- Driven pulley on the hollow shaft that rolls a robot's forearm.
- Datum: the shaft's shoulder, 40 mm across, against which the pulley sits.
- Shaft: 35 mm across with a 3 mm wall, 19.5 mm long from the shoulder. It must not be keyed.
- Clamping: a pair of taper rings, 35 × 40 × 7 mm, pressed in by a flanged ring with six M3 screws on a 46 mm circle. They need 9 kN.
- Belt: round-tooth, 5 mm pitch, 15 mm wide, 57 teeth. The driving pulley has 21 teeth and two flanges; centres are 70.2 mm.
- Peak torque 6.3 N m, reversing, without play.
- A standing guard of 61 mm bore surrounds it.
- Up to 3,333 rpm, dry. One per robot, 300 robots a year.

The belt length and centres fix 36 teeth, which makes the pulley 56.2 mm across; with the belt on, it just passes the guard. I turn it from 6061, which is light to accelerate and ample for 6.3 N m, and then cut the teeth.

It is 18 mm wide for a 15 mm belt. It needs no flanges, as those on the driving pulley guide the belt.

The first 8 mm of bore fits the 35 mm shaft and keeps the pulley true. Behind it a recess, 40 mm across and 10 mm deep, takes the 7 mm taper rings and the nose that presses them.

The six M3 threads have little room between recess and tooth grooves. With 36 teeth, every sixth one repeats at 60°, so I turn the screw circle by half a pitch and each thread lies under a full tooth. They are 9 mm deep, three diameters, for 1.5 kN each in aluminium.

The part in build123d (millimetres):

```python
"""Roll pulley."""

import math
from build123d import *

PITCH = {3: 0.5, 4: 0.7, 5: 0.8, 6: 1, 8: 1.25, 10: 1.5, 12: 1.75, 16: 2}
TAP_DRILL = {3: 2.5, 4: 3.3, 5: 4.2, 6: 5, 8: 6.8, 10: 8.5, 12: 10.2, 16: 14}
LOCK_RINGS = (35, 40, 7)
LOCK_DEPTH = 10
LOCK_PCD = 46
BELT_PITCH = 5
BELT_LAND = 0.57
ROLL_TEETH = 36
ROLL_PULLEY_W = 18
WAYS = {"+Z": (0, 0, 0), "-Z": (180, 0, 0), "+Y": (-90, 0, 0), "-Y": (90, 0, 0), "+X": (0, 90, 0), "-X": (0, -90, 0)}
CUT = Mode.SUBTRACT


def at(x=0, y=0, z=0, way="+Z", turn=0):
    """A place whose own z points the given way."""
    return Location((x, y, z), WAYS[way]) * Rot(0, 0, turn)


def polar(r, degrees):
    return r * math.cos(math.radians(degrees)), r * math.sin(math.radians(degrees))


def ring(place, pcd, count, start=0):
    return [place * Pos(*polar(pcd / 2, start + 360 * k / count)) for k in range(count)]


def spun(profile):
    """A solid of revolution about z from (diameter, z) corners; a third number breaks that corner."""
    points = []
    for before, corner, after in zip([profile[-1], *profile], profile, [*profile[1:], profile[0]]):
        here = Vector(corner[0] / 2, 0, corner[1])
        points += [here + (Vector(p[0] / 2, 0, p[1]) - here).normalized() * corner[2] for p in (before, after)] if len(corner) > 2 else [here]
    return Solid.revolve(Face(Wire.make_polygon(points)), 360, Axis.Z)


class Turned(BasePartObject):
    def __init__(self, profile, mode=Mode.ADD):
        super().__init__(spun(profile), mode=mode)


class Tapped(BasePartObject):
    """A tapped hole, blind with its tap drill and point unless through; `above` clears an uneven face."""

    def __init__(self, size, depth, through=False, above=0):
        drill, floor = TAP_DRILL[size], depth + 3 * PITCH[size]
        end = [(0, -depth)] if through else [(drill, -depth), (drill, -floor), (0, -floor - 0.18 * drill)]
        super().__init__(spun([(0, above), (size, above), (size, -depth), *end]), mode=CUT)


def pitch_radius(teeth):
    return teeth * BELT_PITCH / (2 * math.pi)


def pulley_d(teeth):
    return round(2 * (pitch_radius(teeth) - BELT_LAND), 2)


ROLL_PULLEY = [(LOCK_RINGS[0], 0, 0.4), (pulley_d(ROLL_TEETH), 0), (pulley_d(ROLL_TEETH), ROLL_PULLEY_W), (LOCK_RINGS[1], ROLL_PULLEY_W, 0.3),
               (LOCK_RINGS[1], ROLL_PULLEY_W - LOCK_DEPTH), (LOCK_RINGS[0], ROLL_PULLEY_W - LOCK_DEPTH)]
LOCK_HOLES = ring(at(z=ROLL_PULLEY_W), LOCK_PCD, 6, 180 / ROLL_TEETH)
GROOVE_W, GROOVE_DEPTH = 3.4, 2.2


def belt_grooves(teeth, low, width, first=0):
    with BuildSketch(Plane.XY.offset(low)) as grooves:
        with PolarLocations(pulley_d(teeth) / 2, teeth, first):
            SlotOverall(2 * GROOVE_DEPTH, GROOVE_W)
            Rectangle(GROOVE_DEPTH, GROOVE_W, align=(Align.MIN, Align.CENTER))
    extrude(grooves.sketch, width, mode=CUT)


with BuildPart() as pulley:
    Turned(ROLL_PULLEY)
    belt_grooves(ROLL_TEETH, 0, ROLL_PULLEY_W)
    with Locations(LOCK_HOLES):
        Tapped(3, 9)

result = pulley.part
```
